- Joins a traction motor to a steered gearbox and turns with both. It also signals and limits the steering angle.
- Datum: the steering axis and the gearbox's top face; angles from straight ahead.
- Gearbox: 124 mm neck, spigot 69.95 x 4 mm, four M8 threads on a 100 mm circle, at 0, 90, 180 and 270 degrees.
- Motor: 176 mm flange, 10 mm thick, spigot 69.95 x 4 mm; four holes for M8 x 20 screws on 160 mm, turned by 45 degrees.
- Fixed stops: 25 mm sleeves at radius 103 mm, 137 degrees to each side, up to 11 mm above the datum. They must act at 100 degrees of steering, with up to 430 N m.
- Inductive switches, 8 mm range: 20 mm wide, from radius 94 to 126 mm, tops 4 mm below the datum, 123 degrees to each side. They must trip at 93 degrees.
- Steering gearhead: fixed, 80 mm across, its axis 150 mm from the steering axis and 90 degrees to one side; it rises past the plate.
- 200 a year.

The motor's screws lie outside the gearbox neck, so a plate has to step from one circle to the other. I laser-cut it from 12 mm S235, bore and drill it, and zinc it.

One 70 mm bore takes both spigots, which keeps the shafts in line; together they use 8 of its 12 mm. The gearbox screws are countersunk, so the motor sits flat on top. The motor's M8 threads are tapped in the plate.

The disc is 176 mm across and passes inside the stop sleeves by 2.5 mm. A sector of 108 mm radius stands out at the front as a dog, 30 degrees to each side; it passes the gearhead by 150 - 40 - 108 = 2 mm. Its edge reaches the middle of a switch at 123 - 30 = 93 degrees, and meets a sleeve, which spans 7 degrees each way, at 100. The stop then takes 430 / 0.103 = 4.2 kN. The edge is over a switch's near side from about 87 degrees on, so the first truck must still show that the switch trips at 93 and not sooner.

The model, in FreeCAD:

```python
"""Motor adapter. It lies on the gearbox's top face, z = 0. Straight ahead is -Y; the angles in the code count from +X."""

import math

import FreeCAD as App
import Part
from FreeCAD import Vector


def sin(degrees):
    return math.sin(math.radians(degrees))


def cos(degrees):
    return math.cos(math.radians(degrees))


def polar(radius, angle):
    return Vector(radius * cos(angle), radius * sin(angle), 0)


def bolt_circle(diameter, count, start=0):
    return [polar(diameter / 2, start + 360 * k / count) for k in range(count)]


SIDES = (1, -1)
CLEAR = {3: 3.4, 4: 4.5, 5: 5.5, 6: 6.6, 8: 9, 10: 11}  # clearance holes, ISO 273 medium
ADAPTER_D, ADAPTER_T, MOTOR_PILOT, DOG_ANGLE, DOG_R = 176, 12, 70, 30, 108
ADAPTER_SINK = 18
ADAPTER_SCREWS, MOTOR_SCREWS = bolt_circle(100, 4), bolt_circle(160, 4, 45)


def holes(d, start, end, at=(Vector(0, 0, 0),)):
    return [Part.makeCylinder(d / 2, end - start, p + Vector(0, 0, start)) for p in at]


# the dog that meets switches and stops
right_in, left_in = [polar(ADAPTER_D / 2, side * DOG_ANGLE - 90) for side in SIDES]
right_out, left_out = [polar(DOG_R, side * DOG_ANGLE - 90) for side in SIDES]

outline = Part.Wire([
    Part.Arc(right_in, polar(ADAPTER_D / 2, 90), left_in).toShape(),
    Part.LineSegment(left_in, left_out).toShape(),
    Part.Arc(left_out, polar(DOG_R, -90), right_out).toShape(),
    Part.LineSegment(right_out, right_in).toShape(),
])
adapter = Part.Face(outline).extrude(Vector(0, 0, ADAPTER_T))

cutters = holes(MOTOR_PILOT, 0, ADAPTER_T)
cutters += holes(8, 0, ADAPTER_T, MOTOR_SCREWS)
cutters += holes(CLEAR[8], 0, ADAPTER_T, ADAPTER_SCREWS)
sink_depth = (ADAPTER_SINK - CLEAR[8]) / 2  # 90 degree countersink
for p in ADAPTER_SCREWS:
    cutters.append(Part.makeCone(CLEAR[8] / 2, ADAPTER_SINK / 2, sink_depth,
                                 p + Vector(0, 0, ADAPTER_T - sink_depth)))
for cutter in cutters:
    adapter = adapter.cut(cutter)

result = adapter.removeSplitter()
Part.show(result)
```
